A stacker's forks hang on a box beam that runs across the truck, 80 high and 50 deep with 6 mm walls. Each open end of it needs closing. With z from the forks' upper face, the beam spans z = 0 to 80. Against its front lies an 8 mm heel plate, which ends 8 mm beyond the beam and hangs down to z = -62.

Outside the fork, a strip of that plate 41 mm wide is unsupported below the beam, and a pallet's corner block can hit it there. At worst the truck drives against it with 2.7 kN. This part should also stop that corner from bending. Lowered, the forks' face is 80 above the floor. Both ends are needed, 300 pieces a year.

Closing the beam alone takes a plate of 50 x 80. The hanging strip asks for more. With 2.7 kN at its lower edge, 62 mm below the beam, the 8 mm strip alone sees 167 N m on a section 41 x 8, about 380 MPa, and yields.

So I run the cap down to the heel plate's lower edge, 142 mm in all. Standing edgewise behind the plate, it takes the same blow on a section 50 deep and 8 thick, at about 50 MPa. It ends 18 above the floor when the forks are down.

It is a flat laser-cut piece of S355, welded to the beam's end and along the heel plate. The two rear corners are rounded to 6, and the front ones stay square against the plate. At this size it goes through the tumbler.

CAD program (build123d, mm):

```python
"""Beam cap, drawn lying flat.

x runs toward the fork tips, y is the height from the forks' upper face (the brief's z), and z is the thickness.
BEAM_BACK is the edge against the heel plate, BEAM_FRONT the rear edge with the round corners.
"""

from build123d import *

HEEL_X = 436
HEEL_T = 8
BEAM_W = 50
BEAM_H = 80
BEAM_LOW = -62
CAP_T = 8
BEAM_BACK = HEEL_X - HEEL_T
BEAM_FRONT = BEAM_BACK - BEAM_W


def outline(points, mode=Mode.ADD):
    """A polygon in the open sketch; a third number rounds that corner."""
    face = Face(Wire.make_polygon([p[:2] for p in points]))
    for x, y, r in (p for p in points if len(p) == 3):
        face = face.fillet_2d(r, [face.vertices().sort_by_distance((x, y, 0))[0]])
    add(face if face.normal_at().Z > 0 else -face, mode=mode)


with BuildPart() as p:
    with BuildSketch():
        outline([(BEAM_FRONT, BEAM_LOW, 6), (BEAM_BACK, BEAM_LOW), (BEAM_BACK, BEAM_H), (BEAM_FRONT, BEAM_H, 6)])
    extrude(amount=CAP_T)

result = p.part
```
